The free roller of a short conveyor needs its outer tube.

- Datum: middle of the roller, on its axis.
- The driven roller opposite is 50 mm in diameter, and the belt must lie level over both.
- A bearing cap is bonded into each end: a spigot of 46.46 mm, 15 long, behind a rim of 49.4 mm. The rims' inner faces stand at ±138.
- The belt is 292 wide, pulls with 440 N in all, runs both ways at 370 rpm, and should centre itself. Inside each edge it has a guide rib, 5 wide and 3 high, which runs past the cap's rim; the rims are 2 thick.
- A hand may press on the roller with 250 N.
- Indoors. 1,000 a year.

Diameter and length follow from the other roller and the caps: 50 mm and 276 mm. What remains is the wall, the seats and the tracking.

I start from drawn 6061 tube with a 2 mm wall. Its section modulus is about 3,480 mm³. Belt pull and a hand in the middle together bend it with at most 30 N m, so it sees no more than 9 MPa; the wall is there for machining and dents, not for strength.

Each end is turned in one chucking, so seat and running surface share an axis. The seat is 46.5 mm, which leaves 0.04 mm for the adhesive, and 16 mm deep, 1 mm more than the spigot, so the cap's rim comes up against the tube.

Over the last 30 mm at each end the radius falls by 0.3 mm, down to the rim's diameter. This crown helps to draw the belt back to the middle, but it is weak on so short and wide a belt. The guide ribs hold the belt: they are 282 mm apart and the roller is 280 mm long over the caps' rims, so the belt can stray by 1 mm to either side. The wall over the seat is still about 1.45 mm.

CAD program (FreeCAD, mm):

```python
"""Idler tube."""

import FreeCAD as App
import Part
from FreeCAD import Vector

ROLLER_D = 50
TUBE_L, TUBE_WALL, CAP_SEAT_D, CROWN, CROWN_L = 276, 2, 46.5, 0.3, 30
END_CAP_L = 17
END_CAP_RIM = 2


def turned(*profile):
    """A body of revolution about Z through (radius, z) corners."""
    points = [Vector(x, 0, z) for x, z in profile]
    face = Part.Face(Part.makePolygon(points + points[:1]))
    return face.revolve(Vector(0, 0, 0), Vector(0, 0, 1), 360)


CAP_SEAT_L = END_CAP_L - END_CAP_RIM + 1

r, seat, end = ROLLER_D / 2, CAP_SEAT_D / 2, TUBE_L / 2
half = [(r, end - CROWN_L), (r - CROWN, end), (seat + 0.4, end), (seat, end - 0.7), (seat, end - CAP_SEAT_L), (r - TUBE_WALL, end - CAP_SEAT_L)]  # crowned

result = turned(*half, *[(x, -z) for x, z in reversed(half)])
Part.show(result)
```
